In a robot's wrist, a short cross shaft carries a bevel gear at one end and a spur gear at the other. This part holds the shaft's two bearings and goes into the housing as one unit. Take z along the shaft, from the bevel gears' apex outward.
- Housing: Ø50 H7 bore up to a face at z = 64, with three M6 threads on Ø70, at 0° and ±105°. An O-ring in that face reaches Ø85.
- Bearings: 15×32×9. The bevel gear's hub ends at z = 37, the spur gear's hub begins at z = 90, and its Ø120 teeth turn from z = 96.
- One of the two also carries a 90×115×13 ball bearing on its outside, on which the wrist's fork swings.
- Shaft torque: 23 N·m, reversing.
- Two in each robot, so 400 a year.

Two bearings and two locating diameters must share one axis, so I turn the piece from C45 and drill only the screw holes afterwards. The same piece serves both places.

I put the bearings as far apart as the gears allow, at z = 37 to 46 and 81 to 90. Their centres are then 44 mm apart, which steadies the gears hanging outside them. Between the Ø32 seats the bore narrows to 27 mm, and its shoulders hold the outer rings.

The spigot is Ø49.96 and slides into the housing by hand. The flange runs from z = 64 to 90 at Ø90. That covers the O-ring and gives the large ball bearing a seat wider than its 13 mm. The three M6 heads are sunk 7 mm, because the spur gear's teeth turn 6 mm above the flange.

The part in CadQuery (millimetres):

```python
"""Cartridge."""

import cadquery as cq

SLIP = 0.04                            # comes off a spigot or shaft that is pushed in by hand
CLEARANCE = 6.6                        # of the M6 screws
COUNTERBORE = 11
EDGE = 0.5                             # chamfer of the corners

HUB_END = 37
HEAD_RIGHT = -64
TOP = 90

SPIGOT_R = (50 - SLIP) / 2
FLANGE_R = 90 / 2
SEAT_R = 32 / 2
BORE_R = 27 / 2

# half section: (radius, height)
PROFILE = [
    (SPIGOT_R - EDGE, HUB_END), (SPIGOT_R, HUB_END + EDGE),
    (SPIGOT_R, -HEAD_RIGHT),
    (FLANGE_R - EDGE, -HEAD_RIGHT), (FLANGE_R, -HEAD_RIGHT + EDGE),
    (FLANGE_R, TOP - EDGE), (FLANGE_R - EDGE, TOP),
    (SEAT_R + EDGE, TOP), (SEAT_R, TOP - EDGE),
    (SEAT_R, 81),
    (BORE_R + EDGE, 81), (BORE_R, 81 - EDGE),
    (BORE_R, 46 + EDGE), (BORE_R + EDGE, 46),
    (SEAT_R, 46),
    (SEAT_R, HUB_END + EDGE), (SEAT_R + EDGE, HUB_END),
]

cartridge = (
    cq.Workplane("XZ")
    .polyline(PROFILE)
    .close()
    .revolve(360, (0, 0, 0), (0, 1, 0))
)

# counterbored screw holes through the flange
cartridge = (
    cartridge
    .copyWorkplane(cq.Workplane("XY", origin=(0, 0, TOP)))
    .polarArray(35, -105, 210, 3)
    .cboreHole(CLEARANCE, COUNTERBORE, 7)
)

result = cartridge
```
